A folding two-blade propeller has each blade on a pivot bolt that stands in a yoke. The cap holds the bolts' upper ends, above the blades.
- Pivot bolts: 6 mm shoulders, 26.5 mm to each side of the rotor's axis. Their heads seat on the cap.
- Centre: the cap rests on a post of 27 mm diameter. Four M3 screws pass through on a 20 mm circle, at 45° to the line of the pivots.
- A spring washer 12 mm across presses on the underside round each bolt.
- Load at top speed: each bolt pulls outward with 860 N at the cap. Without a cap, a blade's whole 1,590 N acts 4.5 mm above the yoke.
- Yearly need: 600.

Without the cap each bolt would be a cantilever: 1,590 N × 4.5 mm / 21.2 mm³ = 337 MPa. Held at both ends, it bends far less.

The cap is a flat link in tension, so it is laser-cut from 3.42 mm 6061-T6 plate. Round each pivot it is 24 mm wide: 860 N / ((24 - 6) × 3.42) mm² = 14 MPa. The bolt's shoulder bears with 860 / (6 × 3.42) = 42 MPa. Both are modest for a load that returns with every flight.

The pivot holes are reamed to 6.02 mm, so that the shoulders and not the threads carry the pull. The middle widens to 29 mm to cover the post and its four 3.4 mm screw holes, with 7 mm fillets where it meets the ends.

CAD program (build123d, mm):

```python
"""Propeller cap."""

import math
from collections import namedtuple
from build123d import *

CLEAR = {2.5: 2.9, 3: 3.4, 4: 4.5, 5: 5.5}
X, Y, Z = Vector(1, 0, 0), Vector(0, 1, 0), Vector(0, 0, 1)
SIDES = (1, -1)
ON_BASE = (Align.CENTER, Align.CENTER, Align.MIN)
PIVOT_X = 26.5
SHOULDER_D = 6
YOKE_W = 24
YOKE_R = 14.5
PROP_SCREW_R = 10
CAP_T = 3.42
Drilling = namedtuple("Drilling", "at way d depth thread length ream sink", defaults=(0, 0, 0, 0))


def polar(r, angle):
    return r * math.cos(math.radians(angle)), r * math.sin(math.radians(angle))


def ring_of(r, count, first=0):
    return [polar(r, first + 360 * k / count) for k in range(count)]


def facing(at, way):
    """A place whose z axis points along way."""
    way = Vector(way)
    return Location(Plane(at, x_dir=Y if abs(way.X) > 0.9 else X, z_dir=way))


def drill(holes):
    """Cuts plain, tapped, reamed and countersunk holes in the part that is being built."""
    for hole in holes:
        with Locations(facing(hole.at, hole.way)):
            Cylinder((hole.ream or hole.d) / 2, hole.depth, align=ON_BASE, mode=Mode.SUBTRACT)
            if hole.thread:
                Cylinder(hole.thread / 2, hole.length, align=ON_BASE, mode=Mode.SUBTRACT)
            if hole.sink:
                Cone(hole.sink / 2, hole.d / 2, (hole.sink - hole.d) / 2, align=ON_BASE, mode=Mode.SUBTRACT)


def inside_corners(builder):
    face = builder.faces()[0]
    return [v for v in builder.vertices() if sum(face.is_inside((v.X + x, v.Y + y)) for x, y in ring_of(0.2, 24, 4)) > 13]


def through(spots, d, t):
    return [Drilling((x, y, t), -Z, d, t) for x, y in spots]


def reamed(at, d, depth, way=-Z):
    return Drilling(at, way, round(d - 0.2, 1), depth, ream=d)


def yoke_outline():
    with BuildSketch() as outline:
        SlotCenterToCenter(2 * PIVOT_X, YOKE_W)
        Circle(YOKE_R)
        fillet(inside_corners(outline), 7)
    return outline.sketch


PIVOTS = [(s * PIVOT_X, 0) for s in SIDES]
SHOULDER_BORE = SHOULDER_D + 0.02  # the blade pulls on the bolt's shoulder, which lies in both yoke and cap
CAP_PIVOTS = [reamed((x, y, CAP_T), SHOULDER_BORE, CAP_T) for x, y in PIVOTS]

with BuildPart() as cap:
    extrude(yoke_outline(), CAP_T)
    drill(through(ring_of(PROP_SCREW_R, 4, 45), CLEAR[3], CAP_T) + CAP_PIVOTS)

result = cap.part
```
